This plate carries everything on a small classroom robot; 2,000 are needed a year. From the axle's middle, x leftwards and y rearwards, in mm: two gearmotor cans, 12 wide, lie on top at y = 0, from x = ±40.5 to ±55.5, each under two ties 2.5 x 1 at x = ±48.5 and ±53.8. Wheels begin at x = ±66.5. M3 screws come at (±37.5, ±24) and M3 studs at (±34.3, -89.6). A caster stem for a 13 mm hole sits at (0, -86.5). A battery 26.5 wide, centred at y = -16, has 10 mm straps at x = ±17.3. Turned over, the plate takes an Arduino Uno on M3 holes at (-26.5, 15), (21.76, 16.27), (-11.26, -35.8) and (16.68, -35.8). A child may press with 50 N at y = -50.5, while the wheels, at x = ±70, and the caster hold it up. Bare solder tags lie close above.

Bare tags call for an insulator, and 2,000 flat plates a year don't justify a large mould, so I laser-cut 3 mm cast acrylic. The caster takes 29 N of the push, which gives 29.2 x 36 / 117 = 9 MPa across the 78 mm waist, against a strength near 70.

Wings reach x = 57.3, under the whole of each can and 9 mm short of the wheels. Tie slots are centred at y = ±9, outside the 12 mm can, so the ties slant inwards and centre it. The inner edges of the strap slots lie in the battery's front and rear faces, so the straps also locate it. M3 holes are 3.2 mm. Outline corners have a 1.2 mm radius, because acrylic cracks from sharp ones. There are also a window with cut corners, two ears with 3.6 mm holes and five pairs of spare holes.

The part in build123d (millimetres):

```python
"""Chassis plate."""

from build123d import *

PLATE_T = 3
TAIL_Y, TAIL_X = 34, 35.5
ROOT_X, ROOT_Y = 46, 19.5
WING_X, WING_Y = 57.3, 12
WAIST_X, WAIST_Y = 39, -50.5
CHEEK_X, CHEEK_Y = 40, -97
EAR_OUT_X, EAR_IN_X, EAR_Y = 33, 24.7, -109
NOSE_Y = -101.5
CORNER_R = 1.2
WINDOW_W, WINDOW_L, WINDOW_Y, WINDOW_CUT = 18.6, 39.5, -2.2, 3.4
M3_CLEAR = 3.2
EAR_HOLE, EAR_HOLE_D = (29, -105), 3.6
SPARE_PAIRS = [(24, 28.5), (24, -46), (30, -83), (15.6, -96.7), (9.6, -98)]
UNO_HOLES = [(-26.5, 15), (21.76, 16.27), (-11.26, -35.8), (16.68, -35.8)]  # Arduino Uno mounting pattern
TIE_X, TIE_SLOT_Y = (48.5, 53.8), 9
TIE_SLOT_L = 3.2
TIE_SLOT_W = 2.2
CASTER_Y, CASTER_HOLE = -86.5, 13
BOARD_HOLES = [(x, y) for x in (-37.5, 37.5) for y in (-24, 24)]
MIC_X = 34.3
MIC_Y = -89.6
BATTERY_W = 26.5
BATTERY_Y = -16  # ahead of the axle, where its weight keeps the caster down
STRAP_X = 17.3
STRAP_W = 10
STRAP_SLOT_L, STRAP_SLOT_W = STRAP_W + 1, 2.2  # their inner edges lie in the battery's front and rear faces


def both_sides(points):
    return [(s * x, y) for x, y in points for s in (1, -1)]


left = [(EAR_IN_X, NOSE_Y), (EAR_IN_X, EAR_Y), (EAR_OUT_X, EAR_Y), (CHEEK_X, CHEEK_Y), (WAIST_X, WAIST_Y),
        (ROOT_X, -ROOT_Y), (WING_X, -WING_Y), (WING_X, WING_Y), (ROOT_X, ROOT_Y), (TAIL_X, TAIL_Y)]
with BuildPart() as plate:
    with BuildSketch() as outline:
        Polygon(*left, *[(-x, y) for x, y in reversed(left)], align=None)
        fillet(outline.vertices(), CORNER_R)
    extrude(amount=PLATE_T)
    with BuildSketch() as window:
        with Locations((0, WINDOW_Y)):
            Rectangle(WINDOW_W, WINDOW_L)
        chamfer(window.vertices(), WINDOW_CUT)
        fillet(window.vertices(), CORNER_R)
    extrude(amount=PLATE_T, mode=Mode.SUBTRACT)
    with BuildSketch():
        with Locations(*BOARD_HOLES, *UNO_HOLES, *both_sides([(MIC_X, MIC_Y), *SPARE_PAIRS])):
            Circle(M3_CLEAR / 2)
        with Locations(*both_sides([EAR_HOLE])):
            Circle(EAR_HOLE_D / 2)
        with Locations((0, CASTER_Y)):
            Circle(CASTER_HOLE / 2)
        with Locations(*both_sides([(x, y) for x in TIE_X for y in (-TIE_SLOT_Y, TIE_SLOT_Y)])):
            RectangleRounded(TIE_SLOT_L, TIE_SLOT_W, 0.3)
        with Locations((0, BATTERY_Y)):
            with GridLocations(2 * STRAP_X, BATTERY_W + STRAP_SLOT_W, 2, 2):
                RectangleRounded(STRAP_SLOT_L, STRAP_SLOT_W, 0.5)  # for the battery's straps
    extrude(amount=PLATE_T, mode=Mode.SUBTRACT)

result = plate.part
```
